A fire robot's aerosol generator must be changed quickly through a window in the side of its equipment box. Generator, clamps and heat shield, about 4 kg in all, come out together on this carrier.

Datum: x across and y along from the robot's middle, z from the box floor, in mm.
- The generator's outlet sits in a pipe in front. It must be drawn back (+y) by 22 before it can be lifted.
- The window is at x −220, from y −205 to 205 and z 22 to 172. The load's highest point is at z 131.
- Two clamps and the shield are held at x ±72, y −140 and −30, on M5 threads that point up.
- The floor has M5 threads at x −125, y −160 and 0. At x 88, y −125 and 0 it has fixed shoulder screws, 7 in diameter, with 11 heads 3.1 above the floor.
- Free floor: x −150 to 101, y −190 to 45.
- 60 a year.

The far side of the carrier can't be reached with a key through the window, so it has to hook in. The plate has two keyholes there, with slots 7.4 mm wide and 12 mm entries. The slots run 22 mm, exactly the stroke that frees the outlet. Pulling the carrier back therefore releases pipe and hooks together, and it can then be lifted.

On the near side two plain holes take M5 screws, which are the only ones to undo.

I cut it from 3 mm 5052 and fold it once. Three millimetres fits under the shoulder screws' heads with 0.1 mm to spare. The plate is 243 × 196 mm. Its near edge turns up by 52 mm, with a 100 × 24 mm slot as a handle. Lifted by 30 mm, the load's top reaches z 161, which passes the window by 11 mm.

Four 5 mm holes take pressed-in studs for clamps and shield.

The model, in build123d:

```python
"""Generator sled. Here z counts from the ground: the brief's z 0, the top of the box floor, lies at 483."""

from build123d import *

CLEAR = {3: 3.4, 4: 4.5, 5: 5.5, 6: 6.6}
UP = (0, 0, 1)
DOWN = (0, 0, -1)
RIGHT = (1, 0, 0)
BACK = (0, 1, 0)
HANGING = (Align.CENTER, Align.CENTER, Align.MAX)
THICK = 3
BOX = [(266, 480), (297, 535), (265, 676)]
BOX_Z = BOX[0][1]
FLOOR_TOP = BOX_Z + THICK
KEYHOLE = (7.4, 12)
SADDLE_YS = (-140, -30)
SLED_X = (-145, 98)
SLED_Y = (-178, 18)
SLED_PULL = 22
SLED_SCREWS, SLED_KEYS = ([(x, y, FLOOR_TOP) for y in ys] for x, ys in ((-125, (-160, 0)), (88, (-125, 0))))
SLED_STUDS = [(x, y, FLOOR_TOP) for y in SADDLE_YS for x in (72, -72)]


def bore(points, way, d, depth):
    """Holes whose mouths lie at the points and look along way."""
    with Locations(*[Plane(origin=p, z_dir=way) for p in points]):
        Cylinder(d / 2, depth, align=HANGING, mode=Mode.SUBTRACT)


def strip(points, t, r=None):
    """The section of bent sheet: the points run along one face, the metal lies to their left, r is the inside radius."""
    near = [Vector(p) for p in points]
    left = [Vector(-d.Y, d.X) for d in ((b - a).normalized() for a, b in zip(near, near[1:]))]
    far = [near[0] + left[0] * t, *(p + (a + b) * (t / (1 + a.dot(b))) for p, a, b in zip(near[1:], left, left[1:])), near[-1] + left[-1] * t]
    with BuildSketch() as sketch:
        Polygon(*near, *far[::-1], align=None)
        for p, q, a, b in zip(near[1:], far[1:], left, left[1:]):
            outer, inner = (p, q) if a.cross(b).Z > 0 else (q, p)
            fillet(sketch.vertices().sort_by_distance(inner)[0], r or t)
            fillet(sketch.vertices().sort_by_distance(outer)[0], (r or t) + t)
    return sketch.sketch


def rounded(width, height, radius, x=0, y=0):
    """A rounded rectangle; a slot if the radius is half its height."""
    with BuildSketch() as sketch:
        with Locations((x, y)):
            SlotOverall(width, height) if radius == height / 2 else RectangleRounded(width, height, radius)
    return sketch.sketch


def along_x(plane_x, sketch, amount, mode=Mode.ADD):
    """Extrudes a (y, z) sketch toward +x from a plane."""
    extrude(Plane.YZ.offset(plane_x) * sketch, amount=amount, dir=RIGHT, mode=mode)


def along_y(plane_y, sketch, amount, mode=Mode.ADD):
    """Extrudes an (x, z) sketch toward +y from a plane."""
    extrude(Plane.XZ.offset(-plane_y) * sketch, amount=amount, dir=BACK, mode=mode)


def along_z(plane_z, sketch, amount, mode=Mode.ADD):
    """Extrudes an (x, y) sketch upward from a plane."""
    extrude(Plane.XY.offset(plane_z) * sketch, amount=amount, dir=UP, mode=mode)


CUT = Mode.SUBTRACT


def keyhole(x, y, run):
    """A slot for a shoulder screw that rests at x, y; its head passes so far along y."""
    return Pos(x, y + run / 2) * Rot(0, 0, 90) * rounded(abs(run) + KEYHOLE[0], KEYHOLE[0], KEYHOLE[0] / 2) + Pos(x, y + run) * Circle(KEYHOLE[1] / 2, mode=Mode.PRIVATE)


SLED_KEYHOLES = [keyhole(x, y, -SLED_PULL) for x, y, _ in SLED_KEYS]

with BuildPart() as sled:
    along_y(SLED_Y[0], strip([(SLED_X[0], FLOOR_TOP + 52), (SLED_X[0], FLOOR_TOP), (SLED_X[1], FLOOR_TOP)], THICK), SLED_Y[1] - SLED_Y[0])
    along_x(SLED_X[0], rounded(100, 24, 12, sum(SLED_Y) / 2, FLOOR_TOP + 30), THICK, CUT)  # the handle
    for hole in SLED_KEYHOLES:
        along_z(FLOOR_TOP, hole, THICK, CUT)
    bore(SLED_SCREWS, DOWN, CLEAR[5], THICK)
    bore(SLED_STUDS, DOWN, 5, THICK)

result = sled.part
```
